Four-way linkages on a micro servo need a horn with rod points at right angles. It pushes onto the output spline: 20 teeth, 4.8 mm over the teeth, 4.3 at the roots, 3.2 long. The case's top lies at the foot of the spline, and the arms and rod ends must swing clear over it.

A 2 x 5 mm tapping screw with a 3.8 mm head holds the horn. The pilot in the output is 5 mm deep from its tip, and the screw should grip at least 4 mm.

Rods are 0.9 mm wire. One opposed pair attaches at choice of radius, from about 5 to at least 13 mm. The pair across it needs at least 6 mm. Stall torque is 0.245 N m and may all go through one rod. Users trim and refit the horn, so it must not crack. It is used dry; we pack one per servo, 1,000,000 a year.

Refitting and trimming call for a tough plastic, so I chose unfilled PA6, injection moulded.

The long arms have six 1 mm holes at 2 mm pitch, from 4.8 to 14.8 mm radius. The short arms have two, out to 6.8. The worst case is stall on a short arm's outer hole: 0.245 / 0.0068 = 36 N. Where that arm leaves the hub, 3.3 mm further in, it is 3.8 mm wide and 1.4 thick, and bending gives about 35 MPa. The long arms taper to 3.8 mm because the moment falls outward.

The hub is 7 mm across and 4 high, with the arms at its outer end. On the spline they pass 3.3 mm above the case. The splined socket is 2.5 deep and 0.03 mm tight, with a tapered mouth to start it. As it is shorter than the spline, the hub stays 0.7 mm off the case.

A recess 0.7 deep for the screw head leaves a 0.8 mm web, so the 5 mm screw grips 4.2 mm.

The model, in CadQuery:

```python
"""Cross horn, on its back: Z runs from its outer face toward the case, so the spline socket opens upward."""

from math import cos, pi, radians, sin
import cadquery as cq

DRAFT = 0.5
LEAD_IN = 0.2
TAPER = 0.05
SPLINE_D, SPLINE_ROOT_D, SPLINE_TEETH = 4.8, 4.3, 20
HUB_D, HUB_H, ARM_T, ARM_ROOT_D, ARM_TIP_D, SHORT_ARM_D = 7, 4, 1.4, 5.6, 3.8, 3.8
HORN_SOCKET_DEPTH, HORN_PRESS, HORN_SCREW_HOLE_D, HORN_RECESS_D, HORN_RECESS_DEPTH = 2.5, 0.03, 2.2, 4.4, 0.7
ARM_HOLE_D, ARM_HOLE_PITCH, ARM_FIRST_HOLE = 1, 2, 4.8
LONG_ARM_HOLES, SHORT_ARM_HOLES = 6, 2


def polar(r, angle):
    return r * cos(angle), r * sin(angle)


def spline(z, press=0):
    """The horn spline's serration; a socket for it is smaller by press."""
    step = 2 * pi / SPLINE_TEETH
    tooth = [(SPLINE_ROOT_D, -0.4), (SPLINE_D, -0.14), (SPLINE_D, 0.14), (SPLINE_ROOT_D, 0.4)]
    points = [polar((d - press) / 2, (k + part) * step) for k in range(SPLINE_TEETH) for d, part in tooth]
    return cq.Workplane("XY").workplane(offset=z).polyline(points).close()


long_arms = [0, 180]
short_arms = [90, 270]

arms = [(a, LONG_ARM_HOLES, ARM_ROOT_D, ARM_TIP_D) for a in long_arms] + [(a, SHORT_ARM_HOLES, SHORT_ARM_D, SHORT_ARM_D) for a in short_arms]

part = cq.Workplane("XY").circle(HUB_D / 2).extrude(HUB_H, taper=2 * DRAFT)
for angle, holes, root_d, tip_d in arms:
    reach = ARM_FIRST_HOLE + (holes - 1) * ARM_HOLE_PITCH
    arm = (
        cq.Workplane("XY")
        .moveTo(0, -root_d / 2)
        .lineTo(reach, -tip_d / 2)
        .threePointArc((reach + tip_d / 2, 0), (reach, tip_d / 2))
        .lineTo(0, root_d / 2)
        .close()
        .extrude(ARM_T)
    )
    part = part.union(arm.rotate((0, 0, 0), (0, 0, 1), angle))

part = part.cut(spline(HUB_H, HORN_PRESS).extrude(-HORN_SOCKET_DEPTH))
part = part.cut(
    cq.Solid.makeCone(SPLINE_ROOT_D / 2 - TAPER, SPLINE_D / 2 + LEAD_IN, 2 * LEAD_IN, pnt=cq.Vector(0, 0, HUB_H - 2 * LEAD_IN))
)

result = (
    part.faces("<Z")
    .workplane(origin=(0, 0, 0))
    .cboreHole(HORN_SCREW_HOLE_D, HORN_RECESS_D, HORN_RECESS_DEPTH)
    .pushPoints([polar(ARM_FIRST_HOLE + k * ARM_HOLE_PITCH, radians(angle)) for angle, holes, _, _ in arms for k in range(holes)])
    .hole(ARM_HOLE_D)
)
```
